- Final shaft of a micro steering servo: 0.145 N m at stall, with 18.6 N across it from the steering link at z = 11.6.
- Datum z = 0: top of a loose gear that fills z = -2.4 to 0, has a 1.7 mm bore with a 0.25 mm chamfer at the top, and turns on this shaft.
- Drive: 10-tooth pinion, module 0.2, 25 degrees, profile shift +0.3, 3.8 mm away toward +x, z = -0.15 to 2.27; reduction 28:10.
- Bushes: bore 3 at z = 2.9 to 4.4; bore 1.5 at z = -4.65 to -3.15.
- Potentiometer rotor with a D-shaped hole for 1.5 mm: z = -6.4 to -5.1; its sprung flat is 0.42 mm from the axis, toward +y at mid-travel.
- Horn: 28-tooth socket, 2.96 mm across its grooves and 2.66 mm across its teeth, from z = 4.9 to 6.95, its floor at 7.65; held by an M1.4 screw reaching 2.85 deep. At mid-travel its arm points 32 degrees from +x toward +y, with a groove of the socket in line with it.
- Hard stop at 100 degrees each way: a groove in the roof, centred on -x, 2.3 mm from the axis, 1.7 wide, z = 2.4 to 3.
- 5,000 per year.

Gear, stop, journals and spline share one torque path, so they are one piece: moulded from stainless 420 powder, tapped, hardened, then ground where it runs.

The worst section is the 1.685 mm spindle just under the gear. Leaving out the loose gear's smaller load, the lower bush's 39 N at 3.6 mm gives about 300 MPa there, so the corner has a ground 0.3 mm fillet. The spindle then tapers to 1.49 mm for the lower bush, with a flat at its end for the potentiometer.

The stop lug stands 0.55 mm above the gear, on the side that never meets the pinion. Four tooth gaps are left solid beneath it.

A 3.8 mm shoulder stops 0.08 mm short of the upper bush and takes upward pulls. The spline stays under 3 mm, so that bush passes over it.

The spline tapers from 0.015 mm over the socket's size at its foot to 0.03 under at the top. The horn starts freely and its screw draws it tight.

CAD program (CadQuery, mm):

```python
"""Output shaft."""

import math
import cadquery as cq

BREAK = 0.1
PILOT_H = 0.35
TOP_DECK = 7.55
COLLAR_H = 0.6
MESHES = [
    (0.12, 9, 24, 0.3, 0, 0.03),  # motor to gear 1
    (0.12, 10, 46, 0.35, 0, 0.03),  # gear 1 to gear 2
    (0.15, 11, 40, 0.4, 0, 0.025),  # gear 2 to gear 3
    (0.15, 17, 34, 0.45, 0.015, 0),  # gear 3 to gear 4
    (0.2, 10, 28, 0.3, 0.01, 0),  # gear 4 to the output
]
MAIN_CENTRES = 3.8  # of the last three meshes; the wheels' shift makes up the difference
PRESSURE_ANGLE, ROOT_CLEARANCE = 25, 0.03
PINION_ADDENDUM, WHEEL_ADDENDUM, ROOT_FILLET = 0.9, 1.05, 0.35  # in modules
CENTRES = [m * (z1 + z2) / 2 for m, z1, z2, *_ in MESHES[:2]] + [MAIN_CENTRES] * 3
SPINDLE_D, SPINDLE_PLAY, BUSH_PLAY = 1.7, 0.015, 0.01  # gear 3 and the bushes run on ground journals
END_PLAY = 0.08  # of each stack: gear 1; gears 2 and 4; gear 3 and the output
OUTPUT_GEAR = (3.1, 5.35)


def polar(r, angle, origin=(0, 0)):
    return (origin[0] + r * math.cos(math.radians(angle)), origin[1] + r * math.sin(math.radians(angle)))


UPPER_BUSH = (3, 4, 1.5)
LOWER_BUSH = (1.5, 3, 1.5)
SHOULDER_T = 0.3
UPPER_SEAT_Z = TOP_DECK + COLLAR_H - SHOULDER_T - UPPER_BUSH[2]
LUG_AT_R = 2.3
LUG_R = 0.8
LUG_H = 0.55
BLANK_PITCHES = 4  # gaps left uncut under the lug
POT_MID = 90  # at mid-travel the rotor's flat faces the legs
SPLINE_TEETH, SPLINE_TIP_D, SPLINE_ROOT_D, SPLINE_LAND = 28, 2.96, 2.66, 0.05  # 28-tooth servo spline
SPLINE_TAPER = (0.015, -0.03)  # over the socket's size at foot and top: the horn starts freely, and its screw draws it tight
SHOULDER_D, SPLINE_FROM, SHAFT_TOP, SHAFT_NOSE_D, SHAFT_NOSE_H = 3.8, 4.8, 7.65, 2.55, 0.35
SHOULDER_Z = UPPER_SEAT_Z - END_PLAY - PILOT_H - OUTPUT_GEAR[0]  # a pull lifts it against the upper bush; a push rests on gear 3
SPINDLE_L, SPINDLE_FILLET, SPINDLE_CONE, FLAT_L, FLAT_DEPTH = 6.45, 0.3, 0.4, 1.7, 0.3
HORN_ANGLE = 32
HORN_SCREW_D = 1.4
HORN_SCREW_PITCH = 0.3
SHAFT_TAP_DEPTH = 3.4
SHAFT_DRILL_DEPTH = 4.1


def spline_points(over=0, turn=0):
    """Straight-flanked serration, so much over its size, with a tooth at the angle turn."""
    tip, root, pitch = (SPLINE_TIP_D + over) / 2, (SPLINE_ROOT_D + over) / 2, 360 / SPLINE_TEETH
    land = math.degrees(SPLINE_LAND / SPLINE_TIP_D)
    tooth = [(root, land - pitch / 2), (tip, -land), (tip, land), (root, pitch / 2 - land)]
    return [polar(r, turn + angle + k * pitch) for k in range(SPLINE_TEETH) for r, angle in tooth]


def involute(angle):
    return math.tan(angle) - angle


def mesh_teeth(mesh):
    """For pinion and wheel: module, teeth, tooth thickness, root radius and tip radius."""
    module, z1, z2, shift, thin_1, thin_2 = MESHES[mesh]
    pressure, centres = math.radians(PRESSURE_ANGLE), CENTRES[mesh]
    working = math.acos(module * (z1 + z2) / 2 * math.cos(pressure) / centres)
    wheel_shift = (involute(working) - involute(pressure)) * (z1 + z2) / 2 / math.tan(pressure) - shift
    tip_1, tip_2 = module * (z1 / 2 + shift + PINION_ADDENDUM), module * (z2 / 2 + wheel_shift + WHEEL_ADDENDUM)
    thickness = lambda x: module * (math.pi / 2 + 2 * x * math.tan(pressure))
    return ((module, z1, thickness(shift) - thin_1, centres - tip_2 - ROOT_CLEARANCE, tip_1),
            (module, z2, thickness(wheel_shift) - thin_2, centres - tip_1 - ROOT_CLEARANCE, tip_2))


def toothed_wheel(module, teeth, thickness, root, tip, width):
    """Involute spur teeth, with a tooth on +x; the flanks run into the floor of the gap by root fillets."""
    pressure = math.radians(PRESSURE_ANGLE)
    base = module * teeth / 2 * math.cos(pressure)
    half_gap = lambda r: 180 / teeth - math.degrees(thickness / (module * teeth) + involute(pressure) - involute(math.acos(min(1, base / r))))
    top = tip + ROOT_CLEARANCE

    # the fillet's centre lies on the flank's parallel, an involute of the same base circle
    floor_x, floor_y = polar(root, half_gap(root))
    fillet = min(ROOT_FILLET * module, 2 * floor_y / 2.1)
    centre_r = floor_x + fillet
    centre_angle = half_gap(centre_r) - math.degrees(fillet / base)
    centre = (centre_r, centre_r * math.sin(math.radians(centre_angle)))
    normal = 90 + centre_angle + math.degrees(math.acos(base / centre_r))
    foot = (floor_x, centre[1])
    middle = polar(fillet, (180 + normal) / 2, centre)
    touch = polar(fillet, normal, centre)

    start = math.hypot(*touch)
    radii = [start + (top - start) * k / 8 for k in range(1, 9)]
    flank = [touch] + [polar(r, half_gap(r)) for r in radii]
    across = lambda point: (point[0], -point[1])
    cutter = (
        cq.Workplane("XY")
        .moveTo(*across(foot))
        .threePointArc(across(middle), across(touch))
        .spline([across(point) for point in flank[1:]], includeCurrent=True)
        .threePointArc((top, 0), flank[-1])
        .spline(flank[-2::-1], includeCurrent=True)
        .threePointArc(middle, foot)
        .close()
        .extrude(width)
        .val()
    )
    gaps = cq.Workplane("XY").polarArray(0, 180 / teeth, 360, teeth).eachpoint(lambda loc: cutter.moved(loc))
    return cq.Workplane("XY").circle(tip).extrude(width).cut(gaps)


def output_blank():
    """Gear, stop lug, journals and spline in one piece, as at neutral."""
    face, wheel = OUTPUT_GEAR[1] - OUTPUT_GEAR[0], mesh_teeth(4)[1]
    teeth, rim = wheel[1], wheel[-1] + BREAK / 2
    blank = BLANK_PITCHES * 180 / teeth

    sector = (
        cq.Workplane("XY")
        .lineTo(*polar(rim, 180 - blank))
        .threePointArc((-rim, 0), polar(rim, 180 + blank))
        .close()
        .extrude(face)
    )
    lug = (
        cq.Workplane("XY", origin=(0, 0, face))
        .center(-LUG_AT_R, 0)
        .circle(LUG_R)
        .extrude(LUG_H)
        .intersect(cq.Workplane("XY").circle(rim).extrude(face + 2 * LUG_H))
    )
    shoulder = cq.Workplane("XY").circle(SHOULDER_D / 2).extrude(SHOULDER_Z)
    upper_journal = cq.Workplane("XY").circle((UPPER_BUSH[0] - BUSH_PLAY) / 2).extrude(SPLINE_FROM)
    spline = (
        cq.Workplane("XY", origin=(0, 0, SPLINE_FROM))
        .polyline(spline_points(SPLINE_TAPER[0], HORN_ANGLE))
        .close()
        .workplane(offset=SHAFT_TOP - SHAFT_NOSE_H - SPLINE_FROM)
        .polyline(spline_points(SPLINE_TAPER[1], HORN_ANGLE))
        .close()
        .loft(ruled=True)
    )
    nose = cq.Workplane("XY").circle(SHAFT_NOSE_D / 2).extrude(SHAFT_TOP)

    # the fillet under the gear, the seat of gear 3, a cone, and the lower journal
    seat, journal = (SPINDLE_D - SPINDLE_PLAY) / 2, (LOWER_BUSH[0] - BUSH_PLAY) / 2
    cone = BREAK - OUTPUT_GEAR[0]
    spindle = (
        cq.Workplane("XZ")
        .lineTo(seat + SPINDLE_FILLET, 0)
        .threePointArc(polar(SPINDLE_FILLET, 135, (seat + SPINDLE_FILLET, -SPINDLE_FILLET)), (seat, -SPINDLE_FILLET))
        .lineTo(seat, cone + SPINDLE_CONE)
        .lineTo(journal, cone)
        .lineTo(journal, -SPINDLE_L)
        .lineTo(0, -SPINDLE_L)
        .close()
        .revolve(360, (0, 0, 0), (0, 1, 0))
    )

    # the flat turns the potentiometer, and holds it at mid-travel in neutral
    flat = (
        cq.Workplane("XY")
        .box(SPINDLE_D, 2 * SPINDLE_D, FLAT_L, centered=(False, True, False))
        .translate((LOWER_BUSH[0] / 2 - FLAT_DEPTH, 0, -SPINDLE_L))
        .rotate((0, 0, 0), (0, 0, 1), POT_MID)
    )
    return (
        toothed_wheel(*wheel, face)
        .union(sector)
        .union(lug)
        .union(shoulder)
        .union(upper_journal)
        .union(spline)
        .union(nose)
        .union(spindle)
        .faces(">Z").edges().chamfer(BREAK)
        .cut(flat)
        .faces("<Z").edges().chamfer(2 * BREAK)
    )


def screw_hole():
    """The tapped hole for the horn's screw, and below it the drilled hole with its 118 degree point."""
    tap_r, drill_r = HORN_SCREW_D / 2, (HORN_SCREW_D - HORN_SCREW_PITCH) / 2
    return (
        cq.Workplane("XZ", origin=(0, 0, SHAFT_TOP))
        .polyline([
            (0, 0),
            (tap_r, 0),
            (tap_r, -SHAFT_TAP_DEPTH),
            (drill_r, -SHAFT_TAP_DEPTH),
            (drill_r, -SHAFT_DRILL_DEPTH),
            (0, -SHAFT_DRILL_DEPTH - drill_r / math.tan(math.radians(59))),
        ])
        .close()
        .revolve(360, (0, 0, 0), (0, 1, 0))
    )


def make_output_shaft():
    return output_blank().cut(screw_hole())


result = make_output_shaft()
```
